Some of our controllers carry a phone clamp in a slot in the underside. This version has no clamp, so we need a cover that closes the slot, stays put in a pocket and comes out without tools.

Datum: controller's underside, z up into it, y toward the rear edge at 38. The slot is 2.8 mm deep. Its sides run at x ±13.3 from the rear edge to y 16, narrow to ±7.3 at y 8.3, and end in an arc at y −6.9; the corners are rounded at 6 mm.

Along both sides, from y 11 to 34, a rail 1.4 mm wide stands in the slot between z 0.15 and 1.1. In the slot's roof at (0, 1.4) is a hole 4.4 mm wide and 3.0 mm long. The cover slides in from the rear. Nothing may stand below the underside once it is in. Yearly need: 150,000.

The rails leave 1.7 mm under the slot's roof, so the cover is a flat plate 1.5 mm thick with 0.1 mm above and below. Its outline follows the slot with 0.15 mm to spare and ends 4 mm inside the rear edge. ABS, moulded, gives plate, spring and catch in one piece.

A U-shaped slit frees a tongue 7 mm wide, rooted at y 20.7. On it, a tooth rises 0.8 mm into the roof's hole. Its leading side is a ramp, so it clicks in by itself; its rear side is square and stops the cover from sliding out. Over 19.3 mm of tongue, the bend is about 1.5 × 1.5 × 0.8/19.3² = 0.5 % strain, which ABS takes repeatedly.

To remove the cover, a fingernail lifts the tongue by a lip on its dished button. Without the lip it couldn't: the dish widens and the button narrows toward the underside, and the tongue lies only 0.1 mm from the roof, so the nail would find no edge to pull on and the square tooth would keep the cover in. The lip is 5 mm wide and 0.9 mm thick and reaches 1 mm past the tongue's tip, to y −3. In front of it the slit is widened to y −5 over a width of 6 mm, which leaves the nail 2 mm to get in and 1.6 mm between lip and roof. The wider slit's corners are rounded at 1 mm, so that the plate keeps at least 1.3 mm in front of them. Button and lip end 0.3 mm inside the underside, so the controller still lies flat. A small ridge crosses the tongue, and a 1.5 mm hole sits near the rear end.

The model, in FreeCAD:

```python
"""Rear clip. Closes the slot that takes a phone clamp on other versions. It slides out once a fingernail lifts its tongue by the lip on the button."""

import math

import FreeCAD as App
import Part
from FreeCAD import Vector

CLIP = [(13.3, 40), (13.3, 16), (7.3, 8.3), (7.3, 0.4)]
CLIP_DEPTH, CLIP_T, CLIP_END, CLIP_BUTTON_Y = 2.8, 1.5, 34, 1.4
TOOTH_W, TOOTH_L, TOOTH_H = 4, 2.8, 0.8


def plan(points, z):
    corners = [Vector(x, y, z) for x, y in points]
    return Part.Face(Part.makePolygon(corners + corners[:1]))


def upright(shape):
    return [e for e in shape.Edges if e.BoundBox.ZLength > 1]


def clip_outline(z, grow):
    (x, y), corners = CLIP[-1], [(x + grow, y - 0.4 * grow * (0 < k < 3)) for k, (x, y) in enumerate(CLIP)]
    right = [Vector(cx, cy, z) for cx, cy in reversed(corners)]
    left = [Vector(-cx, cy, z) for cx, cy in corners]
    sides = Part.makePolygon(right + left)
    arc = Part.Arc(left[-1], Vector(0, y - x - grow, z), right[0]).toShape()
    return Part.Face(Part.Wire(sides.Edges + [arc]))


low, top = CLIP_DEPTH - CLIP_T - 0.1, CLIP_DEPTH - 0.1
up = Vector(0, 0, CLIP_T)

clip = clip_outline(low, -0.15).extrude(up)
clip = clip.makeFillet(6, [e for e in upright(clip) if 8 < e.CenterOfMass.y < 17])
end = plan([(-15, -10), (15, -10), (15, CLIP_END - 1.2), (0, CLIP_END), (-15, CLIP_END - 1.2)], low)
clip = clip.common(end.extrude(up))

# the slot around the tongue
nail = Part.makeBox(6, 5, CLIP_T, Vector(-3, -5, low))
nail = nail.makeFillet(1, upright(nail))  # lets the nail in, in front of the lip
outer = Part.makeBox(9, 19.2, CLIP_T, Vector(-4.5, 1.5, low)).fuse(
    Part.makeCylinder(4.5, CLIP_T, Vector(0, 1.5, low))
).removeSplitter()
tongue = Part.makeBox(7, 19.2, CLIP_T, Vector(-3.5, 1.5, low)).fuse(
    Part.makeCylinder(3.5, CLIP_T, Vector(0, 1.5, low))
).removeSplitter()
clip = clip.cut(outer.fuse(nail).cut(tongue)).removeSplitter()

# the button
drop = low - 0.3
button = Part.makeCone(3.2 - drop * math.tan(math.radians(10)), 3.2, drop, Vector(0, CLIP_BUTTON_Y, 0.3))
lip = Part.makeBox(5, 3, drop, Vector(-2.5, -3, 0.3))  # the lip for the nail, 1 mm past the tongue's tip
clip = clip.fuse(button).removeSplitter()
clip = clip.fuse(lip).removeSplitter()
clip = clip.cut(Part.makeCone(2.5, 1.9, 0.6, Vector(0, CLIP_BUTTON_Y, 0.3)))

clip = clip.fuse(Part.makeBox(7, 1, 0.4, Vector(-3.5, 8.2, low - 0.4))).removeSplitter()
clip = clip.cut(Part.makeCylinder(0.75, CLIP_T, Vector(0, CLIP_END - 2.8, low)))

front, back = CLIP_BUTTON_Y - TOOTH_L / 2, CLIP_BUTTON_Y + TOOTH_L / 2
section = [(front, top), (back, top), (back, CLIP_DEPTH + TOOTH_H), (back - 0.7, CLIP_DEPTH + TOOTH_H), (front, top)]
tooth = Part.Face(Part.makePolygon([Vector(-TOOTH_W / 2, y, z) for y, z in section]))
clip = clip.fuse(tooth.extrude(Vector(TOOTH_W, 0, 0))).removeSplitter()

result = clip
Part.show(result)
```
